- Job: the lower side member of a conveyor robot's control enclosure. It joins a rear leg to a front post and carries the front of the conveyor.
- Datum: the leg's front face and the rail's underside. The front post's face is 520.7 mm ahead.
- Inner face: M8 corner brackets 19 mm from each end, 57.15 mm up.
- Underside: a corner bracket at 19 mm, a supporting post at 184.15 mm with an M8 thread in its end, floor screws at 252 and 332 mm, and a 45° brace at 410 mm.
- Outer face: M5 panel screws at 32 and 488 mm, 19 mm up.
- Load: 700 N down through the front post, 130 mm ahead of the brace.
- Dry indoor use. 200 a year.

Fixings are needed on three faces and in two rows, 19 and 57 mm up. A double T-slot profile, 38.1 x 76.2 mm and stood on edge, has slots on exactly those lines. Slot nuts then replace nearly all the drilling.

I saw it from 6063-T6 to 520.7 mm, so that it fills the space between leg and post. Even if the brace gave no help, the load would bend it over the supporting post with 700 × 0.356 = 249 N m. That is under 20 MPa at the screw hole, so the fixing rows set the height, not the strength.

The one machined feature is for the post below. A 9 mm hole runs down through the full height at 184.15 mm. Its 14 mm counterbore is 11.5 mm deep, so the screw head sits on the solid core instead of the thin slot lips. An M8 x 80 screw then reaches 15 mm into the post.

The model, in CadQuery:

```python
"""Side rail. z runs ahead from the leg's front face; x is up, from mid-height, so the underside is at x = -38.1."""

import cadquery as cq

CLEAR = {3: 3.4, 4: 4.5, 5: 5.5, 6: 6.6, 8: 9, 12: 13}
GRID = 38.1
HALF = GRID / 2
SLOT, LIP, SLOT_DEPTH, SLOT_ROOM, SLOT_FLOOR = 8.2, 3.3, 11, 21, 12.6
CORE_BORE, PROFILE_RADIUS, PROFILE_WALL = 6.8, 3, 2.2
BOLT_SEAT = 11.5
BOLT_BORE = 14
FRAME_LENGTH = 596.9
POST_Y = 222.25


def both_sides(half):
    """The corners of a right half, followed by their mirror images."""
    return half + [(-x, y) for x, y in half[::-1]]


def profile(length):
    """Two cells of T-slot profile side by side along x."""
    centres = [(-HALF, 0), (HALF, 0)]
    floor, web = HALF - SLOT_DEPTH, (SLOT_ROOM - SLOT_FLOOR) / 2
    slot = (
        cq.Workplane("XY")
        .polyline(both_sides([
            (SLOT / 2, HALF + 1),
            (SLOT / 2, HALF - LIP),
            (SLOT_ROOM / 2, HALF - LIP),
            (SLOT_ROOM / 2, floor + web),
            (SLOT_FLOOR / 2, floor),
        ]))
        .close()
        .extrude(length)
    )
    void, skin = 4.2, HALF - PROFILE_WALL
    room_side = HALF - SLOT_ROOM / 2 - PROFILE_WALL
    room = (
        cq.Workplane("XY")
        .polyline(both_sides([
            (room_side, skin),
            (room_side, SLOT_ROOM / 2),
            (SLOT_DEPTH, SLOT_FLOOR / 2),
            (SLOT_DEPTH, -SLOT_FLOOR / 2),
            (room_side, -SLOT_ROOM / 2),
            (room_side, -skin),
        ]))
        .close()
        .extrude(length)
    )
    cores = cq.Workplane("XY").pushPoints(centres).circle(CORE_BORE / 2).extrude(length)
    voids = (
        cq.Workplane("XY")
        .rarray(2 * GRID - 2 * PROFILE_WALL - void, 2 * skin - void, 2, 2)
        .rect(void, void)
        .extrude(length)
    )

    body = (
        cq.Workplane("XY")
        .rect(2 * GRID, GRID)
        .extrude(length)
        .edges("|Z")
        .fillet(PROFILE_RADIUS)
    )
    for x, angle in [(-HALF, 0), (-HALF, 180), (HALF, 0), (HALF, 180), (-HALF, 90), (HALF, -90)]:
        body = body.cut(slot.rotate((0, 0, 0), (0, 0, 1), angle).translate((x, 0, 0)))
    return body.cut(cores).cut(voids).cut(room)


def through_bolts(body, heights):
    """Counterbored holes through a double profile's width, from +x."""
    return (
        body.copyWorkplane(cq.Workplane("YZ", origin=(GRID, 0, 0)))
        .pushPoints([(0, z) for z in heights])
        .cboreHole(CLEAR[8], BOLT_BORE, BOLT_SEAT)
    )


rail = profile(FRAME_LENGTH - 2 * GRID)
result = through_bolts(rail, [POST_Y - GRID])
```
